An air cylinder moves a screwdriver slide through a spring, so that the bit presses softly. Your part joins the cylinder's rod to the push rod below it, and seats that spring.

All heights are on the common axis, from the top of the slide's lug at rest. The push rod is 6 mm thick, passes the lug through a 6.6 mm hole and ends at 20 mm, with M6 thread on its last 14 mm. The cylinder's rod comes down to 21 mm, with 16 mm of M6 thread. A 3 mm jam nut locks the cylinder's rod from above; thread lock holds the push rod.

The spring is 13 mm outside and 10.2 mm inside, and stands on the lug with a fitted length of 26 mm. The lug may rise 10 mm and must then stop dead. The cylinder's nose begins at 43 mm; a space 24 mm across is free around the axis. Force: 86 N either way. 120 a year.

One turned piece does all three jobs: joint, spring seat and stop. It is 303 stainless steel, turned from 13 mm hexagon bar. The bar's own flats remain as a 7 mm head, which takes a spanner against the jam nut and covers the spring's full width.

Below the head a 9 mm spigot runs down inside the spring with 0.6 mm of play all round. It is 26 - 10 = 16 mm long, so the rising lug meets its end after exactly 10 mm. At 9 mm it can't enter the lug's 6.6 mm hole.

An M6 thread runs right through the 23 mm length. The push rod engages 10 mm and the cylinder's rod 12 mm, with 1 mm between their ends, so neither bottoms on the other. The thinnest wall, between thread and spigot, is 1.5 mm: 86 N on 35 mm² is 2.4 MPa. A small chamfer at the spigot's end helps the spring on.

The model, in OpenSCAD:

```openscad
// Coupler. Z = 0 is the underside of its head, 26 mm above the top of the lug at rest.

$fn = 96;

CUSHION = 10;
SPIGOT_D = 9;
CUSHION_SPRING_FITTED_LENGTH = 26;
COUPLER_HEX = 13;
COUPLER_HEAD = 7;

COUPLER_SPIGOT = CUSHION_SPRING_FITTED_LENGTH - CUSHION;

SPIGOT_CHAMFER = 0.3;
BORE_D = 6;
eps = 0.01;

// Below z = 0; it guides a spring and ends its travel.
module spigot() {
    r = SPIGOT_D / 2;
    rotate_extrude()
        polygon([
            [0, -COUPLER_SPIGOT],
            [r - SPIGOT_CHAMFER, -COUPLER_SPIGOT],
            [r, -COUPLER_SPIGOT + SPIGOT_CHAMFER],
            [r, eps],
            [0, eps]
        ]);
}

module coupler() {
    difference() {
        union() {
            cylinder(h = COUPLER_HEAD, d = COUPLER_HEX / cos(30), $fn = 6);
            spigot();
        }
        translate([0, 0, -COUPLER_SPIGOT - eps])
            cylinder(h = COUPLER_SPIGOT + COUPLER_HEAD + 2 * eps, d = BORE_D);
    }
}

coupler();
```
